Up to eight cells stand in a row in an open steel box. Your part ties its end plates across the top and presses the cells down through 2 mm of foam.

From the row's middle, x along it:
- End-plate flanges: 3.1 mm holes at x = ±212.3, y = ±8. Swollen cells pull them apart with up to 2.4 kN.
- M4 screws into the tray, whose width scatters: x = ±213.3, y = 0.
- Burst vents, 20 mm across the row by 12 mm, at x = ±25.5, ±76.5, ±127.5 and ±178.5. They must stay open, but not blow at the wires alongside.
- A 5 mm loom crosses at x = −198.5, under a liner that rests on your part.

There is room for 433 × 43 mm, and 12.3 mm of height above the flanges. A hoist lifts the finished row, 18 kg, by two hooks in this part. We need 8,000 a year.

One part has to be tie, hold-down and lifting beam. I make it a channel of 2 mm DC01, 432 × 36 × 11 mm, stamped, folded and zinc plated; 8,000 a year suits a die.

Lifting decides the walls. Each hook takes 88 N, 59 mm inside the rivets, which is 5.2 N·m. A flat strip has only 16 mm of width left beside a vent and would see 5,200 / (16 × 2² / 6) = 490 MPa, far beyond this steel. The walls also shield the wires alongside from vent gas. They don't shield the loom where it crosses the channel, 11.5 mm from the edge of the end vent: there it has only its glass-cloth tape. Whether that lasts must be tried on a venting end cell before the die is made.

Across the rivet holes about 57 mm² remains, so 2.4 kN gives 42 MPa on average. The tightest place is the 2.15 mm of steel between each rivet hole and the bar's end: 1.2 kN on 2 × 2.15 × 2 = 8.6 mm² is 140 MPa in shear. DC01 shears off at about 0.6 × 270 = 160 MPa at the least, so it holds, but with little to spare; the holes must not move outward.

The hooks go into two eyes between vents, embossed 3.4 mm upward so that the tips turn clear of the cells. Towards the ends the walls drop to 5 mm, which lets the loom cross below the liner.  The screw holes are open notches, which take up the tray's scatter.

The part in CadQuery (millimetres):

```python
"""Hold-down bar. A channel that ties the end plates, holds the cells down and leaves their vents free. The row is lifted by its two eyes."""

import cadquery as cq

CELL_T = 50
PLACES = 8
CELL_GAP = 1
CELL_PITCH = CELL_T + CELL_GAP
CELL_X = [(k - (PLACES - 1) / 2) * CELL_PITCH for k in range(PLACES)]
PLATE_REACH = 216
NOTCH_X = 210.3
NOTCH_R = 2
HOLD_W, HOLD_H, HOLD_T, VENT_L, VENT_W, DIE_PILOT = 36, 11, 2, 20, 12, 4
HOLD_END_H, HOLD_END_X, HOLD_RAMP = 5, 189, 10  # the walls are low where the loom crosses them
LIFT_X, LIFT_D, LIFT_H, LIFT_HOLE = CELL_X[-1] - CELL_PITCH / 2, 9, 3.4, 4.8  # raised eyes for the hoist's hooks
RIVET_X = 212.3
RIVET_Y = 8
RIVET_HOLE = 3.1
M4_HOLE = 4.8
ON = (True, True, False)

# the bent channel
inside = (
    cq.Workplane("XY")
    .box(2 * PLATE_REACH, HOLD_W - 2 * HOLD_T, HOLD_H, centered=ON)
    .edges("|X and <Z")
    .fillet(HOLD_T)
    .translate((0, 0, HOLD_T))
)
bar = (
    cq.Workplane("XY")
    .box(2 * PLATE_REACH, HOLD_W, HOLD_H, centered=ON)
    .edges("|X and <Z")
    .fillet(2 * HOLD_T)
    .cut(inside)
)

low_end = (
    cq.Workplane("XZ")
    .polyline([(HOLD_END_X - HOLD_RAMP, HOLD_H), (HOLD_END_X, HOLD_END_H), (PLATE_REACH, HOLD_END_H), (PLATE_REACH, HOLD_H)])
    .close()
    .extrude(HOLD_W, both=True)
)
bar = bar.cut(low_end).cut(low_end.mirror("YZ"))

# the lifting eyes
cone = cq.Solid.makeCone(LIFT_D / 2 + LIFT_H, LIFT_D / 2, LIFT_H)
lifts = cq.Workplane("XY").pushPoints([(-LIFT_X, 0), (LIFT_X, 0)])
eyes = lifts.eachpoint(lambda loc: cone.moved(loc))
bar = (
    bar.union(eyes.translate((0, 0, HOLD_T)))
    .cut(eyes)
    .cut(lifts.circle(LIFT_HOLE / 2).extrude(HOLD_H))
)

# die pilot, rivet holes and vents
holes = (
    cq.Workplane("XY")
    .circle(DIE_PILOT / 2)
    .rarray(2 * RIVET_X, 2 * RIVET_Y, 2, 2)
    .circle(RIVET_HOLE / 2)
    .pushPoints([(x, 0) for x in CELL_X])
    .slot2D(VENT_L, VENT_W, 90)
    .extrude(HOLD_T)
)

# the open slot round a row screw, which takes up the scatter in the tray's width
screw_notch = (
    cq.Workplane("XY")
    .box(PLATE_REACH - NOTCH_X, M4_HOLE, HOLD_T, centered=(False, True, False))
    .edges("|Z and <X")
    .fillet(NOTCH_R)
    .translate((NOTCH_X, 0, 0))
)
bar = bar.cut(holes).cut(screw_notch).cut(screw_notch.mirror("YZ"))

result = bar
```
